This is one of two long beams in the bed of a robot floor track; it carries a guide rail and passes its load to five feet. Positions count from mid-length and the underside. The rail's seat, a 20 mm bar welded on top and then milled to 12 mm under the rail, lies 180 mm up, with 49 M8 screws at 80 mm pitch. Feet hold the outer side at 0, ±875 and ±1,750 mm, and their gussets end 90 mm up. Cross members meet the inner side at the same places. At ±1,870 mm an end stop on a 20 mm pad takes four M16 screws, 64 mm apart at 40 and 140 mm up, with a 20 mm pin between each pair. Switches take M6 pairs, 44 mm apart and 90 mm up, at -1,400, -1,300 and 1,400 mm. Five cable clips take one M6 screw each, 82 mm up, at -1,130, -700, -250, 500 and 1,130 mm. Stops, switches and clips all sit on the inner side. End caps leave 3,940 mm. The rail presses with 62 kN or lifts with 47 kN; a stop pushes lengthwise with 50 kN. It works indoors, 60 a year.

A closed tube suits a beam that is loaded on top and held from one side, because it resists twist. I choose hot-finished S235, 180 x 100 x 12 mm, sawn to 3,940 mm. With 62 kN in the middle of an 875 mm span, taken as simply supported, bending is about 55 MPa.

The wall is set by the gussets, which push at half its height. I estimate 190 MPa there, still to be tested. With 8 mm it would be (12/8)² times as much, about 430 MPa, beyond the yield of 235 MPa.

The 12 mm also gives the switch and clip screws their threads, and lengthens those of the rail screws (12 mm in the seat, 6 mm here) and the stop screws (20 mm in the pad, 10 mm here), so no nuts are needed inside. These holes are drilled once the bed is welded, so that welding cannot shift them. Behind each stop pin is a 21 mm hole, where the reamer runs out. It is drilled before the pad is welded over it, as its drill would not pass the pad's 20 mm pin hole. A 6 mm vent in the underside lets air escape while the tube is welded shut and stress relieved.

The part in FreeCAD (millimetres):

```python
"""Front beam."""

import FreeCAD as App
import Part
from FreeCAD import Vector

BED_L = 4000
RAIL_Z = 250
BEAM_W, BEAM_H = 100, 180
BEAM_WALL, BEAM_R = 12, 18  # hot-finished tube (EN 10210), whose outer wall carries the feet's gussets
SEAT_T = 12
END_T, CAP_T = 10, 20
VENT_D = 6
BEAM_L = BED_L - 2 * (END_T + CAP_T)
BEAM_TOP = RAIL_Z - SEAT_T
BEAM_Z = BEAM_TOP - BEAM_H
RAIL_PITCH = 80
RAIL_HOLES = 49
HALF_STROKE = 1415
BUFFER_L = 100
LUG_T = 100
LUG_X = 255
SHEAR_PIN_D = 20
STOP_W = 100
STOP_SCREW_PITCH = 64
STOP_SCREW_Z = (98, 198)
OVERRUN = 125  # from a limit switch's trip to the buffer; the controller's own limits lie 10 before the trip
DOG_L = 220
LIMIT_X = HALF_STROKE - OVERRUN + DOG_L / 2
SWITCH_X = (-LIMIT_X, 100 - LIMIT_X, LIMIT_X)
SHELF_Z = 120
SHELF_SLOT_PITCH = 44
SHELF_SLOT_Z = 28
STOP_X = HALF_STROKE + LUG_X + LUG_T / 2 + BUFFER_L + STOP_W / 2
CLIP_X = (-1130, -700, -250, 500, 1130)
CLIP_Z = 140
UP, DOWN, FRONT = Vector(0, 0, 1), Vector(0, 0, -1), Vector(0, -1, 0)


def row(count, pitch, middle=0):
    return [middle + (k - (count - 1) / 2) * pitch for k in range(count)]


def pair(pitch, middle=0):
    return row(2, pitch, middle)


def grid(xs, ys, zs):
    xs, ys, zs = ([v] if isinstance(v, (int, float)) else v for v in (xs, ys, zs))
    return [Vector(x, y, z) for x in xs for y in ys for z in zs]


def drill(part, table):
    """Cuts a table of holes into the part."""
    return part.cut([Part.makeCylinder(d / 2, depth, point, along)
                     for at, d, depth, along in table.values() for point in at])


def rounded_bar(length, width, height, radius):
    bar = Part.makeBox(length, width, height, Vector(-length / 2, -width / 2, (BEAM_H - height) / 2))
    return bar.makeFillet(radius, [e for e in bar.Edges if e.BoundBox.XLength > length / 2])


def tube(length, width, height, wall, radius):
    outside = rounded_bar(length, width, height, radius)
    inside = rounded_bar(length, width - 2 * wall, height - 2 * wall, radius - wall)
    return outside.cut(inside)


# Equal holes: their mouths, finished size, depth and direction
RAIL_SCREW_X = row(RAIL_HOLES, RAIL_PITCH)
BEAM_HOLES = {"rail": (grid(RAIL_SCREW_X, 0, BEAM_H), 8, BEAM_WALL, DOWN)}
FRONT_BEAM_HOLES = BEAM_HOLES | {
    "stop": (grid([x for m in pair(2 * STOP_X) for x in pair(STOP_SCREW_PITCH, m)], BEAM_W / 2, [z - BEAM_Z for z in STOP_SCREW_Z]), 16, BEAM_WALL, FRONT),
    "stop pin": (grid(pair(2 * STOP_X), BEAM_W / 2, [z - BEAM_Z for z in STOP_SCREW_Z]), SHEAR_PIN_D + 1, BEAM_WALL, FRONT),
    "switch": (grid([x for s in SWITCH_X for x in pair(SHELF_SLOT_PITCH, s)], BEAM_W / 2, SHELF_Z + SHELF_SLOT_Z - BEAM_Z), 6, BEAM_WALL, FRONT),
    "clip": (grid(CLIP_X, BEAM_W / 2, CLIP_Z - BEAM_Z), 6, BEAM_WALL, FRONT)}


def vent(wall):
    """Lets the air out of a tube while it is welded shut and stress relieved."""
    return {"vent": (grid(0, 0, 0), VENT_D, wall, UP)}


part = tube(BEAM_L, BEAM_W, BEAM_H, BEAM_WALL, BEAM_R)
result = drill(part, FRONT_BEAM_HOLES | vent(BEAM_WALL))
Part.show(result)
```
